- Gives a spring its hold on the ejector rod inside a hollow rotating cutter. The rod pushes each cut-out piece of belting back out.
- Datum: a flat seat inside the cutter, round a 3.1 mm hole. The rod, 3 mm in diameter, slides through that hole.
- Above the seat the cutter's bore is 5 mm. The spring in it is 4.8 mm outside, of 0.7 mm wire, and stands on the collar.
- At rest the collar lies on the seat under 11 N. It rises 13 mm with the rod, and the spring then pushes with 24 N.
- Everything turns at up to 6,000 rpm; dust and cooling air get in.
- Needed: 30 a year.

The collar has to slide in a 5 mm bore, catch a seat round a 3.1 mm hole and stay on a 3 mm rod. An outside diameter of 4.8 mm leaves 0.1 mm a side in the bore and gives the spring its full width to stand on. The ring that meets the seat is 0.85 mm wide.

The bore is 3.1 mm, which leaves 0.05 mm a side for retaining compound. A press fit would need ring and rod matched to about a hundredth; the compound takes a plain drilled hole. At 4 mm long the bond covers π x 3 x 4 = 38 mm², so 24 N loads it with 0.6 N/mm². That is the steady push only. When a piece of belting leaves the cutter, the rod springs back and the collar stops it on the seat, with up to (11 + 24) / 2 x 13 = 228 N mm, or 0.23 J, behind the blow. This can load the bond many times harder, and the sum above doesn't cover it: run one cutter through a few thousand holes in the thickest belting it will have to cut, where the rod rises furthest, and check that the collar has not shifted on its rod before more are bonded.

It is turned from 303 stainless, which cuts cleanly at this size and needs no plating to upset the fits: faced, turned down to 4.8 mm and drilled in the collet, parted off, then turned round and faced to length.

CAD program (build123d, mm):

```python
"""Ejector collar."""

from build123d import *

CUTTER_NECK = (3.1, 17)
EJECTOR_COLLAR = (4.8, 4)


def outline(points):
    """A polygon; a third number rounds that corner."""
    with BuildSketch() as sketch:
        Polygon(*[p[:2] for p in points], align=None)
        for p in points:
            if len(p) > 2 and p[2]:
                fillet(sketch.vertices().sort_by_distance((*p[:2], 0))[0], p[2])
    return sketch.sketch


def spin(points, mode=Mode.ADD):
    """Revolves a profile of (radius, z) about z."""
    revolve(Plane.XZ * outline(points), Axis.Z, mode=mode)


d = EJECTOR_COLLAR[0]
wall = (EJECTOR_COLLAR[0] - CUTTER_NECK[0]) / 2
length = EJECTOR_COLLAR[1]

with BuildPart() as part:
    spin([(d / 2 - wall, 0), (d / 2, 0), (d / 2, length), (d / 2 - wall, length)])

result = part.part
```
